Behind a robot joint's brake, one part must keep the encoder reader true to the output tube and hold the drive board. z = 0 is the top of three pillars.

- **Pillars:** M3 threads on radius 46 at 70°, 190°, 310°. A 4 mm dowel stands at radius 46.5, 50°.
- **Tube's bearing:** 17 × 23 × 4, z = 1.3 to 5.3, on the joint's axis.
- **Reader board:** 57 across, with three ears 6 wide, below z = 0; M2.5 screws from below through the ears, on radius 32 at 37°, 157°, 277°. Its connector, 3.4 × 5.2, rises at radius 21, 0°.
- **Drive board:** underside at z = 6.5, held at radius 44.5 at 60°, 180°, 300°. Its transistors shed heat downward at radius 28.5, 120°.
- **Keep clear:** cables at 0°, plugs at 120° and 240°, from radius 34.9 outward.

The housing's bore is 102. The part runs warm. Swapping the drive board mustn't shift the reader. Quantity: 1,500 a year.

The reader's zero has to survive a board swap, so the two fixings are separate. Three screws of the carrier's own hold it on the pillars, with their heads sunk; the drive board stands on stand-offs clinched into 4.2 mm holes and comes off alone.

The tube's bearing centres the carrier and the dowel only clocks it, so the pillar holes have clearance. A round hole of 4.02 mm would hold the carrier radially too: if the distance from bearing to dowel is off by more than about 0.01 mm, the two fight. The dowel therefore stands in a radial slot, 4.02 mm wide and 5 mm long, which leaves 1.5 mm of metal to the rim.

It also has to lead the transistors' heat to the pillars, so it is 6061-T6, 3.5 mm thick. Warm aluminium grows away from a steel bearing ring and would loosen a light press fit. The seat is therefore 23.05 mm, with room for retaining compound, in a boss that rises to z = 5.3.

The disc is turned to 101 mm. Three flats, 34 mm from the axis, let cables and plugs pass. A 10 mm window takes the connector, and the underside is set back 0.5 mm over most of the reader board, so its solder joints stay free.

The model, in build123d:

```python
"""Large carrier. Holds the output tube's bearing and the reader board true to each other, and leads the bridge's heat down the pillars. Its flats let the cables by.
The bearing centres it, a dowel clocks it and three screws of its own hold it, so the joint keeps its zero when the drive board comes off its stand-offs."""

import math
from collections import namedtuple
from types import SimpleNamespace as Sizes
from build123d import *

GLUE = 0.05
CARRIER, CARRIER_RELIEF, CARRIER_WINDOW, STEADY_Z, STEADY_W = 3.5, 0.5, 10, 1.3, 4
PITCH = {2.5: 0.45, 3: 0.5, 4: 0.7, 5: 0.8, 6: 1.0, 8: 1.25, 12: 1.0, 20: 1.5}
CLEARANCE = {2.5: 2.9, 3: 3.4, 4: 4.5, 5: 5.5, 6: 6.6, 8: 9}
COUNTERBORE = {2.5: 5, 3: 6, 4: 8, 5: 9.5, 6: 11, 8: 15}
PILLAR_ANGLES = (60, 180, 300)
READER_ANGLES = (37, 157, 277)
MOTOR_LEAD_ANGLE, BRAKE_LEAD_ANGLE = 120, 240
BUTTON_SUNK = 1.7
STANDOFF_D = 4.2
CARRIER_DOWEL = 4
DOWEL_FLOAT = 1  # of the dowel along its slot
XT30 = (20, 10, 5.2)
MR60 = (22, 19.3, 8.2)
XT30_PINS = ((-2.5, 17.7, 1.9), (2.5, 17.7, 1.9))
MR60_PINS = ((6, 0, 3.5), (0, 0, 3.5), (-6, 0, 3.5))
LARGE = Sizes(
    name="Large", plate_d=101, stator_d=85, stator_bore=63, end_turn=4, rotor_d=62, rotor_bore=32, rotor_holes=(6, 7, 22), collar_d=36, collar_w=1.5, pilot_d=86, boss_wall=2,
    bearing="6805", bearing_bore=25, bearing_d=37, bearing_w=7, inner_ring_d=28.8, shoulder_d=28, keeper_bore=33.5, web_bore=31, web=1.5, spring=1.3,
    seal=(25, 32, 4), nose_d=23, brake_seat_d=24, groove=0.5, shaft_bore=19.5, tube_d=18, tube_bore=14, tube_seat_d=17, v_ring=(25, 33, 6),
    plate=3.5, plate_boss_d=43, tie=4, tie_r=46.5, carrier_pillar_r=46, pillar_r=44.5, pillar_shift=10, lead_r=35.5, lead_slot=8, plug_r=39,
    brake_d=64, brake_h=14, brake_screw=3, brake_screw_r=27.5, brake_screw_l=16, brake_g=290,
    encoder_d=56, output_ring_d=34, tracks=(("iC-MU", 64), ("iC-MU150", 32)), reader_d=57, reader_hole=18, reader_screw_r=32, header_r=21,
    steady="6703", steady_bore=17, steady_d=23, carrier_flat=34,
    pillar=27, board_d=98, board_gap=3, board_flat=34, board_hole=24, bridge_r=28.5, gap_pad=(6, 36, 2.5), plug_y=13, lane=2, axis_reach=14.5,
    phase_d=5.5, amps=30, power_plug=XT30, power_pins=XT30_PINS, motor_plug=MR60, motor_pins=MR60_PINS, motor_piece="Large motor plug")
Drill = namedtuple("Drill", "d depth tap tap_depth cbore cbore_depth sink reamed through", defaults=(0, 0, 0, 0, 0, False, False))


def through_thread(size, depth):
    return Drill(round(size - PITCH[size], 2), depth, size, depth, through=True)


def screw_hole(size, depth, head_depth=0):
    return Drill(CLEARANCE[size], depth, cbore=COUNTERBORE[size] if head_depth else 0, cbore_depth=head_depth, through=True)


def half_section(points):
    """A face in the XZ plane through (radius, z) corners; a third number chamfers that corner."""
    return Face(Wire.make_polygon([(r, 0, z) for r, z in chamfered(points)]))


def chamfered(points):
    corners = []
    for before, (r, z, *size), after in zip([points[-1], *points], points, [*points[1:], points[0]]):
        for other in (before, after) if size else ():
            share = size[0] / math.hypot(other[0] - r, other[1] - z)
            corners.append((r + (other[0] - r) * share, z + (other[1] - z) * share))
        if not size:
            corners.append((r, z))
    return corners


def turned(points):
    """A revolve about z of (radius, z) corners."""
    return BasePartObject(Solid.revolve(half_section(points), 360, Axis.Z))


def drilled(hole, above=0.5):
    """A hole from z = 0 downward, with its thread, counterbore or countersink, and the drill's point."""
    r, end = hole.d / 2, -hole.depth - hole.through * 0.5
    if hole.cbore:
        wall = [(hole.cbore / 2, above), (hole.cbore / 2, -hole.cbore_depth), (r, -hole.cbore_depth), (r, end)]
    elif hole.sink:
        above = 1.02  # the cone runs on above the face
        wall = [(hole.sink / 2 + above, above), (r, r - hole.sink / 2), (r, end)]
    elif hole.tap and not hole.through:
        wall = [(hole.tap / 2, above), (hole.tap / 2, -hole.tap_depth), (r, -hole.tap_depth), (r, end)]
    else:
        wall = [((hole.tap or hole.d) / 2, above), ((hole.tap or hole.d) / 2, end)]
    point = end if hole.through else end - r * math.tan(math.radians(31))
    return BasePartObject(Solid.revolve(half_section([(0, above), *wall, (0, point)]), 360, Axis.Z), mode=Mode.SUBTRACT)


def drill(holes):
    """Cuts each (places, hole) of a piece's hole table."""
    for places, hole in holes:
        with Locations(*places):
            drilled(hole)


def on_top(r, z, angles):
    return [Rot(0, 0, a) * Pos(r, 0, z) for a in angles]


def carrier_pillars(k, z):
    """Places over the three pillars, each 10 degrees round from a stand-off of the drive board."""
    return on_top(k.carrier_pillar_r, z, [angle + k.pillar_shift for angle in PILLAR_ANGLES])


def carrier_dowel(k, z):
    return on_top(k.tie_r, z, [PILLAR_ANGLES[0] - k.pillar_shift])


CARRIER_FLAT_ANGLES = (0, MOTOR_LEAD_ANGLE, BRAKE_LEAD_ANGLE)


def carrier_profile(k):
    """z = 0 on the pillars."""
    lip_r, seat_r, boss_r, relief_r, top = k.steady_d / 2 - 0.8, (k.steady_d + GLUE) / 2, k.steady_d / 2 + 1.5, k.reader_d / 2 + 0.5, STEADY_Z + STEADY_W
    return [(lip_r, CARRIER_RELIEF), (relief_r, CARRIER_RELIEF), (relief_r, 0), (k.plate_d / 2, 0, 0.3), (k.plate_d / 2, CARRIER, 0.3), (boss_r, CARRIER),
            (boss_r, top, 0.3), (seat_r, top, 0.3), (seat_r, STEADY_Z), (lip_r, STEADY_Z)]


def carrier_holes(k):
    return [(on_top(k.pillar_r, CARRIER, PILLAR_ANGLES), Drill(STANDOFF_D, CARRIER, through=True)), (carrier_pillars(k, CARRIER), screw_hole(3, CARRIER, BUTTON_SUNK)),
            (on_top(k.reader_screw_r, CARRIER, READER_ANGLES), through_thread(2.5, CARRIER)),
            (on_top(k.header_r, CARRIER, [0]), Drill(CARRIER_WINDOW, CARRIER, through=True))]


def point(place):
    return [round(v, 3) for v in place.position]


k = LARGE

with BuildPart() as carrier:
    turned(carrier_profile(k))
    drill(carrier_holes(k))
    with BuildSketch():
        with Locations(*carrier_dowel(k, 0)):
            SlotCenterToCenter(DOWEL_FLOAT, CARRIER_DOWEL + 0.02)  # radial, so the dowel clocks the carrier and leaves its centring to the bearing
    extrude(amount=2 * CARRIER, both=True, mode=Mode.SUBTRACT)
    with Locations(*on_top(k.carrier_flat, 0, CARRIER_FLAT_ANGLES)):
        Box(k.plate_d, k.plate_d, 4 * CARRIER, align=(Align.MIN, Align.CENTER, Align.CENTER), mode=Mode.SUBTRACT)

result = carrier.part
```
